A small laser finds wafers that stand out of their cassette, and has to be aimed after assembly. Its holder hangs on three sprung screws; the part wanted carries those screws. Datum: the laser's axis, x along the bracket's face, y up.

- The bracket's face runs from x = −16 to 33 and from y = −7.5 to 9, with M3 threads at (−12, 0) and (16, 0). Between them it is open for the holder.
- M1.6 aiming screws: (5, 2), (−5, 2) and (−5, −3.5). Their heads must be reached from outside.
- Round each screw a spring, 2.7 mm across, sits between the part and the holder, and keeps the screw's head against the part with about 5 N.
- The aim must stay put once set.
- One per indexer, 300 a year.

Everything here lies in one plane, so a flat piece of 5052 sheet, laser-cut, will do. The question is whether it is stiff enough to keep the aim.

Each spring pushes the sheet outward just where its screw's head pulls it inward. The two cancel, so the sheet is squeezed there and not bent. Between its fixing screws, 28 mm apart, it carries only the few grams of the holder and laser, for which 1.52 mm is ample.

The strip is 38 mm long, which puts 4 mm of metal beyond one fixing screw's centre and 6 mm beyond the other. Its lower edge is level with the bracket's, and it stops at y = 5.5. The aiming holes are 1.8 mm, so the screws can lean a little as the holder tilts. The fixing holes are 3.4 mm.

The part in build123d (millimetres):

```python
"""Laser plate."""

from build123d import *

SHEET = 1.52
CLEAR = {1.6: 1.8, 2.5: 2.9, 3: 3.4, 4: 4.5, 5: 5.5}
OPTIC_AXIS = 9
LASER_BRACKET_H = 16.5
LASER_PLATE_BOLTS = [(-12, 0), (16, 0)]
AIM_SCREWS = [(5, 2), (-5, 2), (-5, -3.5)]


def rect(x0, x1, y0, y1, r=0):
    with BuildSketch() as s:
        with Locations(((x0 + x1) / 2, (y0 + y1) / 2)):
            RectangleRounded(x1 - x0, y1 - y0, r) if r else Rectangle(x1 - x0, y1 - y0)
    return s.sketch


def discs(points, d):
    with BuildSketch() as s:
        with Locations(*points):
            Circle(d / 2)
    return s.sketch


def pad(sketch, z0, z1, on=Plane.XY, mode=Mode.ADD):
    extrude(on.offset(z0) * sketch, amount=z1 - z0, dir=on.z_dir, mode=mode)


sketch = rect(-16, 22, OPTIC_AXIS - LASER_BRACKET_H, 5.5, 1) - discs(LASER_PLATE_BOLTS, CLEAR[3]) - discs(AIM_SCREWS, CLEAR[1.6])
thickness = SHEET

with BuildPart() as p:
    pad(sketch, 0, thickness)

result = p.part
```
